This is the housing of air-driven sprue pliers on a moulding robot. It is also their cylinder. Heights are from its lower end face, on the shank's axis.

- A 20 mm clamp, 20 mm wide, grips within the lowest 25 mm.
- A 16 mm piston with a lip seal works at 6 bar (121 N). It enters from below, followed by a cap with an M17 x 0.5 thread and an O-ring at 8 mm.
- A return spring, 15.2 mm outside, bears at 38.3 mm. The air round it must escape.
- The 6 mm rod runs in a flanged bush, 8 mm outside, flange 12 x 1 mm, seated at 38.3 mm.
- A wedge on the rod, 9.8 mm thick and 10.8 mm wide at its foot, starts at 44.5 mm and rises 11 mm.
- Two jaws, 10 mm thick, swing outward on 4 mm pins at 71 mm, 8.75 mm each side of the axis. Their tails reach 21 mm below the pins.
- Circlips 8.2 mm across hold the pins, 9.45 mm from the mid-plane.
- Each pin carries 225 N.
- 1,000 a year.

Cylinder, clamp shank and jaw pivots have to line up, so I make them one piece, turned from 6061 bar, then milled and hard anodised.

The 16 mm bore leaves a 2 mm wall in the shank. The thread's core is 16.5 mm, so piston and seal pass it. A 2 mm vent at 34.5 mm lies above the clamp.

The head is 36 mm round with a domed top, milled to 22 mm across flats. A 10.2 mm slot gives the jaws 0.2 mm of play. It ends in a 17.5 mm cross hole, which makes room for the wedge's foot below the slot. That hole leaves walls of 2.25 mm at its widest.

Recesses 10 mm wide and 1.6 mm deep sink the circlips. The cheeks are 4.3 mm thick there, so the pins press with 225/(2 × 4 × 4.3) = 6.5 MPa. Pivot holes are cut at 4.05 mm, because the coating closes them a little. The slot's edges have lead-ins for the jaws.

CAD program (build123d, mm):

```python
"""Large body. z runs up the shank's axis; the lower end face is at z = 7, so a height above that face is z - 7."""

import math
from build123d import *

SHANK_FIT = 0.04  # shanks are turned this much under, so that they are h9 once anodised
SHANK_D = 20 - SHANK_FIT  # for a 20 mm tooling clamp
EDGE = 0.3  # broken edges and the mouths of holes
LEAD = 0.5  # lead-in chamfers
SLOT_PLAY = 0.2  # jaws in their slot
BUSH_WALL = 1
VENT_D = 2
LP_SHANK_Z, LP_HEAD_Z, LP_CROWN_Z = 7, 44, 91.3
LP_HEAD_D, LP_FLATS, LP_DOME_R = 36, 22, 22
LP_PIVOT_X, LP_PIVOT_Z = 8.75, 78
LP_WINDOW_D, LP_WINDOW_Z = 17.5, 58  # cross hole in which the slot ends
LP_RECESS_D, LP_RECESS_DEPTH = 10, 1.6
LP_BORE = 16
LP_ROD_D = 6
LP_ROOF_Z = 45.3
LP_THREAD_D, LP_THREAD_PITCH, LP_THREAD_DEPTH = 17, 0.5, 5  # M17 x 0.5, so fine that its crests let the seals pass
LP_VENT_Z = 41.5  # at the back
LP_PIVOT_D = 4.05
LJ_T = 10
UP = (Align.CENTER, Align.CENTER, Align.MIN)


def bored(d, outside):
    return [(d, outside[0][1]), (d, outside[-1][1])]


def half_section(outside, inside=None):
    """Both outlines run upward; without an inside the piece is solid."""
    inside = inside or bored(0, outside)
    with BuildSketch(Plane.XZ) as section:
        with BuildLine():
            Polyline([(d / 2, z) for d, z in outside + inside[::-1]], close=True)
        make_face()
    return section.sketch


def tapped(d, drill, z, way, depth, hole):
    """A tapped hole from its countersunk mouth at z, going up (1) or down (-1), to the end of the tap drill."""
    steps = [(d + 2 * EDGE, 0), (d, EDGE), (d, depth), (drill, depth), (drill, hole)]
    return [(across, z + way * along) for across, along in steps]


def pin_holes(d, thickness, *places):
    """Holes along y at places (x, z), countersunk in both faces."""
    half = thickness / 2
    with BuildPart() as hole:
        revolve(half_section([(d + 2 * EDGE, -half), (d, EDGE - half), (d, half - EDGE), (d + 2 * EDGE, half)]), axis=Axis.Z)
    with BuildPart() as holes:
        with Locations(*[Plane.XZ * Pos(place) for place in places]):
            add(hole.part)
    return holes.part


def slot_mouth(edge, width, plane):
    """Section through the lead-in of a slot whose walls end at x = edge."""
    with BuildSketch(plane) as mouth:
        Polygon((edge - EDGE, -width / 2), (edge + EDGE, -width / 2 - 2 * EDGE), (edge + EDGE, width / 2 + 2 * EDGE), (edge - EDGE, width / 2), align=None)
    return mouth.sketch


LP_SLOT = LJ_T + SLOT_PLAY
LP_DOME_Z = LP_CROWN_Z - LP_DOME_R + math.sqrt(LP_DOME_R**2 - (LP_HEAD_D / 2) ** 2)
LP_SEAT_D = LP_ROD_D + 2 * BUSH_WALL
LP_BODY_OUT = [(SHANK_D - 2 * EDGE, LP_SHANK_Z), (SHANK_D, LP_SHANK_Z + EDGE), (SHANK_D, LP_HEAD_Z), (LP_HEAD_D - 2 * EDGE, LP_HEAD_Z), (LP_HEAD_D, LP_HEAD_Z + EDGE), (LP_HEAD_D, LP_DOME_Z)]
LP_MOUTH = [*tapped(LP_THREAD_D, LP_THREAD_D - LP_THREAD_PITCH, LP_SHANK_Z, 1, LP_THREAD_DEPTH, LP_THREAD_DEPTH + 1), (LP_BORE, LP_SHANK_Z + LP_THREAD_DEPTH + 2)]
LP_BODY_IN = [*LP_MOUTH, (LP_BORE, LP_ROOF_Z), (LP_SEAT_D + 2 * LEAD, LP_ROOF_Z), (LP_SEAT_D, LP_ROOF_Z + LEAD), (LP_SEAT_D, LP_WINDOW_Z - 4), (0, LP_WINDOW_Z - 4)]
LP_DOME_CENTRE = LP_CROWN_Z - LP_DOME_R
LP_WALL_X, LP_WALL_R = [math.sqrt(r**2 - (LP_SLOT / 2) ** 2) for r in (LP_HEAD_D / 2, LP_DOME_R)]  # where the slot's walls end

pivots = [(x, LP_PIVOT_Z) for x in (-LP_PIVOT_X, LP_PIVOT_X)]
with BuildPart() as body:
    with BuildSketch(Plane.XZ):
        with BuildLine():
            Polyline([(d / 2, z) for d, z in [(0, LP_CROWN_Z), *LP_BODY_IN[::-1], *LP_BODY_OUT]])
            RadiusArc((LP_HEAD_D / 2, LP_DOME_Z), (0, LP_CROWN_Z), -LP_DOME_R)
        make_face()
    revolve(axis=Axis.Z)
    Box(2 * LP_HEAD_D, LP_FLATS, 2 * LP_CROWN_Z, align=UP, mode=Mode.INTERSECT)
    with Locations((0, 0, LP_WINDOW_Z)):
        Cylinder(LP_WINDOW_D / 2, 2 * LP_HEAD_D, rotation=(0, 90, 0), mode=Mode.SUBTRACT)
        Box(2 * LP_HEAD_D, LP_SLOT, LP_CROWN_Z, align=UP, mode=Mode.SUBTRACT)
    revolve(slot_mouth(LP_WALL_R, LP_SLOT, Plane.XY.offset(LP_DOME_CENTRE)), Axis((0, 0, LP_DOME_CENTRE), (0, -1, 0)), 180, mode=Mode.SUBTRACT)
    for turn in (0, 180):
        extrude(slot_mouth(LP_WALL_X, LP_SLOT, Plane.XY.offset(LP_WINDOW_Z).rotated((0, 0, turn))), amount=LP_HEAD_D, mode=Mode.SUBTRACT)
        with Locations(Rot(0, 0, turn) * Plane.XZ.offset(LP_FLATS / 2).location):
            with Locations(*pivots):  # recesses for the circlips
                Hole(LP_RECESS_D / 2, LP_RECESS_DEPTH)
                Cone(LP_RECESS_D / 2, LP_RECESS_D / 2 + EDGE, EDGE, align=(Align.CENTER, Align.CENTER, Align.MAX), mode=Mode.SUBTRACT)
    add(pin_holes(LP_PIVOT_D, LP_FLATS - 2 * LP_RECESS_DEPTH, *pivots), mode=Mode.SUBTRACT)
    with Locations((0, 0, LP_VENT_Z)):  # vent of the spring side
        Cylinder(VENT_D / 2, SHANK_D, rotation=(-90, 0, 0), align=UP, mode=Mode.SUBTRACT)

result = body.part
```
